- 1,000 a year; tooling at most €25,000.
- This shell joins the last two drives of a robot arm, at right angles, in wet surroundings (IP67).
- All sizes from the crossing of the two axes; x right, y back, z up.
- Left drive: seat at x = −85. Lower drive: seat at z = −52. Each has a Ø92 pilot, an O-ring of 2 mm cord, eight M4 on a 106 mm circle and a Ø3 dowel on it: at the back on the left, at the front below.
- The left drive's ring is Ø122 and swells to 73 mm from its axis over 48°, centred 25° from the top toward the back. The shell's left end takes up this outline.
- The lower drive's ring is Ø118 and, with its plate, 14.5 high. It should not show. A hand of Ø132 turns just below it and carries a zero mark, drawn at the left when the joint stands at zero; the housing needs the matching one at the front.
- Motors are Ø57 inside. The lower one reaches z = +28, the left one x = −38.
- Cover: Ø166, centred at (2, 0, 45), tilted 30° from upright to the right; six M4 on a 150 mm circle.
- Peak torque 105 N·m from either drive.

The room inside is wider than the drive bores and bends through a right angle, so it needs a sand core. A cored sand casting in A356 with 5 mm walls stays within the tooling limit.

The lower motor rises past the centre of the housing. The cover seat therefore lies high, at z = 45, and leans only 30°. Through that one opening a fitter reaches the backs of both motors.

Below, the shell runs on past the drive's seat to z = −66.5. A bore of Ø118.6 in this skirt takes the ring with 0.3 mm of play on the radius, so only the joint gap shows above the hand. A groove 5 mm wide and 1.5 mm deep, cut up from the skirt's edge at the front, is the zero mark. With the hand's mark at the left, the two would meet 90° away from zero, and whoever sets the joint by them would set it a quarter turn wrong. The hand's designer is therefore asked to move that mark by 90°, to the front.

The drive seats are bored into lands 14 mm deep. The cover's M4 threads end blind in their bosses, which keeps them watertight.

The part in CadQuery (millimetres):

```python
"""Wrist housing."""

import math
import cadquery as cq

WALL = 5
STOCK = 2
LEAD = 0.5
RING_WIDTH = 13
FACE_PLATE_T = 1.5
O_WIDTH = 2.7
O_DEPTH = 1.5
PITCH = {2: 0.4, 2.5: 0.45, 3: 0.5, 4: 0.7, 5: 0.8, 6: 1, 8: 1.25, 12: 1.75}

REGISTER_R, FLANGE_DEPTH, DOWEL = 46, 14, 3
RING_M, RING_R, RING_N = 4, 53, 8

J5_FACE, J5_R = 85, 61
BULGE_R, BULGE_WAY, BULGE_HALF, BULGE_CORNER = 73, 25, 24, 18
J6_FACE, J6_R = 52, 59  # its ring lies sunk in the housing
J6_MOUTH, HAND_R = J6_FACE + RING_WIDTH + FACE_PLATE_T, 66
J5 = cq.Plane((-J5_FACE, 0, 0), (0, 0, 1), (-1, 0, 0))
J6 = cq.Plane((0, 0, -J6_FACE), (1, 0, 0), (0, 0, -1))
MARK_W, MARK_DEEP, MARK_LONG = 5, 1.5, 11
BOSS_R = 6
BOSS_DEEP = 14
LID_AT, LID_LEAN, LID_R, LID_BOLTS = (2, 0, 45), 30, 83, 75
BOWL_DEPTH, CORNER, FILLET_SIZE = 55, 14, 20


def polar(r, degrees):
    return r * math.cos(math.radians(degrees)), r * math.sin(math.radians(degrees))


def circle_of(r, count, start=0):
    return [polar(r, start + 360 * k / count) for k in range(count)]


LID_C, LID_S = polar(1, LID_LEAN)
LID = cq.Plane(LID_AT, (LID_C, 0, -LID_S), (LID_S, 0, LID_C))


def disc(plane, z, r, length):
    return cq.Workplane(plane).workplane(offset=z).circle(r).extrude(length)


def recess(plane, z, r, deep, above=1):
    """A round seat with its lead-in, sunk into a plane at height z."""
    outline = [(0, z - deep), (r, z - deep), (r, z - LEAD), (r + LEAD + above, z + above), (0, z + above)]
    return cq.Workplane("XZ").polyline(outline).close().revolve(360, (0, 0), (0, 1)).val().moved(plane.location)


def stepped(plane, spots, d, deep, tip_d, tip_deep):
    return (
        cq.Workplane(plane)
        .pushPoints(spots).circle(d / 2).extrude(-deep)
        .pushPoints(spots).circle(tip_d / 2).extrude(-tip_deep)
    )


def reamed(plane, spots, d, deep):
    return stepped(plane, spots, d, deep, d - 0.2, deep + 1)


def tapped(plane, spots, m, deep):
    return stepped(plane, spots, m, deep, m - PITCH[m], deep + 2 * PITCH[m])


def ease(t):
    t = min(max(t, 0), 1)
    return t * t * (3 - 2 * t)


def blend(a, b, size):
    """Two bodies joined with a fillet of about that size."""
    near = max(size - abs(a - b), 0) / size
    return min(a, b) - near * near * size / 4


def trim(a, b, size):
    """What two bodies share, with its edge rounded."""
    return -blend(-a, -b, size)


def barrel(u, v):
    """The side joint's barrel across its axis: a circle with flanks that run out to a wider arc."""
    rho = math.hypot(u, v)
    off = abs((math.degrees(math.atan2(v, u)) - BULGE_WAY + 180) % 360 - 180) - BULGE_HALF
    (along, across), lobe = polar(rho, off), BULGE_R - BULGE_CORNER
    slope = (J5_R - BULGE_CORNER) / lobe
    flank = math.sqrt(1 - slope * slope)
    run = flank * along - slope * across
    if off < 0:
        return rho - BULGE_R
    if run > flank * lobe:
        return math.hypot(along - lobe, across) - BULGE_CORNER
    return across * flank + along * slope - J5_R if run > 0 else rho - J5_R


def over_lid(x, y, z):
    """Distance from the cover's axis, and height over its seat."""
    x, y, z = x - LID_AT[0], y - LID_AT[1], z - LID_AT[2]
    return math.hypot(x * LID_C - z * LID_S, y), x * LID_S + z * LID_C


def form(x, y, z):
    """Two barrels at right angles, and a bowl under the cover."""
    rho, high = over_lid(x, y, z)
    k, ball = math.hypot(rho / LID_R, high / BOWL_DEPTH), math.hypot(rho, max(high, 0)) - LID_R
    bowl = (k - 1) * k / math.hypot(rho / LID_R**2, high / BOWL_DEPTH**2) if k > 0.01 else -BOWL_DEPTH
    barrels = blend(trim(barrel(z, y), x - 15, 40), trim(math.hypot(x, y) - HAND_R, z - 25, 40), CORNER)
    rim = ease(1 + high / 16)
    return (1 - rim) * blend(barrels, bowl, FILLET_SIZE) + rim * ball


def on_skin(wall, start, way):
    """Where a ray from inside meets the skin, or the room's face a wall inside it."""
    gap = lambda t: form(*(p + t * q for p, q in zip(start, way))) + wall
    a, fa = 0, gap(0)
    while (fb := gap(b := a + max(-0.7 * fa, 2))) < 0:
        a, fa = b, fb
    for _ in range(6):
        t = a - fa * (b - a) / (fb - fa)
        if abs(ft := gap(t)) < 1e-5:
            break
        a, fa, b, fb = (t, ft, b, fb) if ft < 0 else (a, fa, t, ft)
    return cq.Vector(*(p + t * q for p, q in zip(start, way)))


def skin_section(wall, x, z, x0, z0, x1, z1, per_quarter=12, rays=120):
    """The closed section round (x, z) that runs toward (x0, z0) inside the link's bend and (x1, z1) outside it."""
    inner, outer = cq.Vector(x0 - x, 0, z0 - z).normalized(), cq.Vector(x1 - x, 0, z1 - z).normalized()
    a, b = (inner - outer) * 0.5, (inner + outer) * 0.5

    def spot(t):
        c = math.cos(t)
        return on_skin(wall, (x, 0, z), ((a.x + b.x * c) * c, math.sin(t), (a.z + b.z * c) * c))

    fine = [spot(k * math.tau / rays) for k in range(rays + 1)]
    run = [0]
    for p, q in zip(fine, fine[1:]):
        run.append(run[-1] + (q - p).Length)
    count = 4 * per_quarter
    step = run[-1] / count
    turns = []
    for k in range(count + 1):
        s = step * ((k + per_quarter / 2) % count)
        i = sum(length <= s for length in run) - 1
        turns.append((i + (s - run[i]) / (run[i + 1] - run[i])) * math.tau / rays)
    tangent = lambda t, on: (spot(t + 0.005 * on) - spot(t)).normalized() * (on * step)
    quarters = [turns[k:k + per_quarter + 1] for k in range(0, count, per_quarter)]
    return cq.Wire.assembleEdges([
        cq.Edge.makeSpline(
            [spot(t) for t in q],
            tangents=[tangent(q[0], 1), tangent(q[-1], -1)],
            parameters=[float(k) for k in range(per_quarter + 1)],
            scale=False,
        )
        for q in quarters
    ])


def lofted(rows, wall=0):
    """rows: a section's centre, inner and outer point, and the number of sections since the row before."""
    stations = [rows[0][:6]]
    for a, b in zip(rows, rows[1:]):
        stations += [[p + (q - p) * k / b[6] for p, q in zip(a[:6], b[:6])] for k in range(1, b[6] + 1)]
    for _ in range(8):  # even out the steps
        stations[1:-1] = [[(p + 2 * q + r) / 4 for p, q, r in zip(*three)] for three in zip(stations, stations[1:], stations[2:])]
    return cq.Workplane(obj=cq.Solid.makeLoft([skin_section(wall, *station) for station in stations]))


def housing_rows():
    a, b, r, q, c = J5_FACE, J6_MOUTH, J5_R, HAND_R, 1 + CORNER / 40
    (x0, _, z0), (x1, _, z1), (x, _, z) = (
        LID.toWorldCoords(p).toTuple() for p in ((-LID_R, 0, 0), (LID_R, 0, 0), (0, 0, LID_R))
    )
    return (
        (-a - 24, 0, -a - 24, -r, -a - 24, r, 0),
        (-a + 4, 0, -q - 14 * c, -r, -a, r, 6),
        (-45, 0, -q - 7 * c, -r - c, x0 + 8, z0 + 8, 13),
        (-12, -12, -q - 3 * c, -r - 3 * c, x, z, 13),
        (0, -40, -q - c, -r - 7 * c, x1 + 8, z1 + 8, 13),
        (0, -b - 4, -q, min(-r - 14 * c, -b - 4), q, -b - 4, 13),
        (0, -b - 30, -q, -b - 30, q, -b - 30, 6),
    )


ROWS = housing_rows()
LID_SPOTS = circle_of(LID_BOLTS, 6)

room = lofted(ROWS, WALL)
for face, r in ((J5, BULGE_R), (J6, J6_R)):
    room = room.cut(
        cq.Workplane(face).workplane(offset=-FLANGE_DEPTH)
        .circle(r + 12).circle(REGISTER_R - STOCK).extrude(FLANGE_DEPTH + 60)
    )
lid_bosses = (
    cq.Workplane(LID).workplane(offset=-BOSS_DEEP)
    .pushPoints(LID_SPOTS).circle(BOSS_R).extrude(BOSS_DEEP + STOCK + 2)
)
room = room.cut(lid_bosses)

part = lofted(ROWS).cut(room).cut(disc(LID, 0, 140, 150))

# In each face: the register of the ring, with the recess of its O-ring
for face, mouth in ((J5, 0), (J6, J6_MOUTH - J6_FACE)):
    part = (
        part.cut(disc(face, mouth, 200, 150))
        .cut(recess(face, -O_DEPTH, REGISTER_R, FLANGE_DEPTH, 0.5))
        .cut(disc(face, -O_DEPTH, REGISTER_R + O_WIDTH, 5))
    )

# In each face: the screws and the dowel of the ring
for face in (J5, J6):
    part = (
        part.cut(tapped(face, circle_of(RING_R, RING_N, 180 / RING_N), RING_M, RING_M + 5))
        .cut(reamed(face, [polar(RING_R, 90)], DOWEL, 6))
    )
part = part.cut(tapped(LID, LID_SPOTS, 4, 8.5))

part = part.cut(recess(J6, J6_MOUTH - J6_FACE, J6_R + 0.3, J6_MOUTH - J6_FACE))

zero_mark = (
    cq.Workplane(cq.Plane((0, -HAND_R + MARK_DEEP, -J6_MOUTH), (0, 0, -1), (0, -1, 0)))
    .center((4 - MARK_LONG) / 2, 0)
    .slot2D(MARK_LONG + 4 + MARK_W, MARK_W)
    .extrude(MARK_DEEP + 3)
)

result = part.cut(zero_mark)
```
